Cross members tie together the two plastic side frames of an underwater vehicle. This piece makes the joint at each end of them, and also backs a butt joint between frame bars.

- Datum A is the frame's inner face. Four M4 screws come through it on an 18 mm square and reach 6 mm beyond it.
- Datum B is a plane square to A, 19 mm from the middle of that group. At some joints the cross member lies against the outside of B, at others 6 mm inside it. Where it lies inside, its end stops at least 7 mm short of A.
- Two M4 screws from the cross member cross B at 18 and 32 mm from A, in line with the group's middle.
- Hauling on the tether puts up to 300 N on one joint, pulling the cross member away.
- There is no room for nuts or spanners behind the screws.
- Fresh water. One pattern for all joints, 168 a year.

With no room for nuts, the bracket itself has to carry the threads. Plastic threads would wear with repeated repairs, so it is 6061-T6 aluminium, hard anodised for the water.

A 40 x 40 x 6 mm angle bar already has the right form. It is sawn into 32 mm lengths, then drilled and tapped in a jig. The 6 mm leg gives an M4 screw more than eight turns and ends level with the screw tips. It also sets the 6 mm step between the two cross-member positions.

The 300 N acts midway between the two shelf screws, 19 mm from the root. That is 5.7 N m on a 32 x 6 mm section (192 mm³), or 30 MPa, far below yield.

The holes are symmetrical about the middle of the length, so one bracket fits left, right, top and bottom.

The model, in CadQuery:

```python
"""Angle bracket."""

import cadquery as cq

GROUP = 18  # side of each square of four screws
SPLICE_W, SPLICE_T = 32, 6
ANGLE_LEG, ANGLE_RISE, ANGLE_SCREWS = 40, 19, (18, 32)

part = (
    cq.Workplane("XY")
    .polyline([
        (0, 0),
        (ANGLE_LEG, 0),
        (ANGLE_LEG, SPLICE_T),
        (SPLICE_T, SPLICE_T),
        (SPLICE_T, ANGLE_LEG),
        (0, ANGLE_LEG),
    ])
    .close()
    .extrude(SPLICE_W / 2, both=True)
)

group_holes = (
    cq.Workplane("YZ")
    .center(ANGLE_RISE, 0)
    .rarray(GROUP, GROUP, 2, 2)
    .circle(4 / 2)
    .extrude(SPLICE_T)
)
angle_holes = (
    cq.Workplane("XZ")
    .pushPoints([(x, 0) for x in ANGLE_SCREWS])
    .circle(4 / 2)
    .extrude(-SPLICE_T)
)

result = part.cut(group_holes).cut(angle_holes)
```
